- Shows a drone battery's charge through its lid, one on each side; 24,000 a year.
- Datum: centre of the light source, on the face of the lid's step; mm.
- The step lies 0.7 below the lid's top. Its inner edge is 1.45 inboard of the datum and its outer edge 4.35 outboard; it runs at least 23 each way lengthwise.
- A slot through the step, 2.2 x 20.2, holds an LED strip 2 x 20 x 0.8. The lid is 1.2 thick there, and cells lie below it.
- The LEDs should be hidden when off and readable when lit.
- If the craft lands upside down, the lid's top takes up to 56 N.

One piece has to spread the light and take a knock on the battery's top. Smoked polycarbonate does both: it hides the LEDs when they are off and passes their light when they are on.

The strip is 28.5 mm long, 3.9 mm wide and 1.1 mm thick, so it stands 0.4 mm above the lid and can be seen from the side. Its edges slope by 12 degrees and its corners are rounded. The outer edge is notched along the middle. In an upside-down landing, 56 N on its top is less than 1 MPa.

A keel of 2 x 20 x 0.4 mm drops into the slot and locates the strip while it is glued. Keel and LED strip together are 1.2 mm, the thickness of the lid, so nothing stands out toward the cells. The mould parts at the seat, and the gate is on the inner edge, which the step hides.

The part in build123d (millimetres):

```python
"""Light strip. Smoked light guide on the lid's step; its keel locates it in the slot.

The origin lies on the lid's middle line, under the middle of the label on the lid's top, and 9.15 inboard of the brief's datum; +x points outboard.
"""

from build123d import *

LABEL_Y = 14.2
STRIP_PLAN, STRIP_T, STRIP_R = [(7.8, 14.9), (11.7, 11.3), (11.7, 9), (10.5, 7.9)], 1.1, 0.5
LED_STRIP, LED_X, KEEL_H = (2, 20, 0.8), 9.15, 0.4  # each LED strip lies in a slot of the lid, under the keel of its light strip


def outline(points, plane=Plane.XY, radius=0, grow=0):
    """A polygon on a plane, with rounded corners, or grown all round."""
    with BuildSketch(plane) as sketch:
        Polygon(*points, align=None)
        if radius:
            fillet(sketch.vertices(), radius)
        if grow:
            offset(amount=grow, kind=Kind.INTERSECTION)
    return sketch.sketch


def upright(points, z0, z1, radius=0, grow=0, taper=0):
    """A plan, extruded from z0 to z1; it narrows toward z1."""
    with BuildPart() as prism:
        face = outline(points, Plane.XY.offset(z0), radius, grow).face()
        extrude(face if face.normal_at().Z * (z1 - z0) > 0 else -face, abs(z1 - z0), taper=taper)
    return prism.part


def about_label(half):
    """An outline on the lid from its rear half, whose y counts from the middle of the label."""
    return [*((x, LABEL_Y + y) for x, y in half), *((x, LABEL_Y - y) for x, y in reversed(half))]


width, length, _ = LED_STRIP
with BuildPart() as strip:
    add(upright([(x, y - LABEL_Y) for x, y in reversed(about_label(STRIP_PLAN))], 0, STRIP_T, STRIP_R, taper=12))
    with Locations((LED_X, 0, 0)):
        Box(width, length, KEEL_H, align=(Align.CENTER, Align.CENTER, Align.MAX))

result = strip.part
```
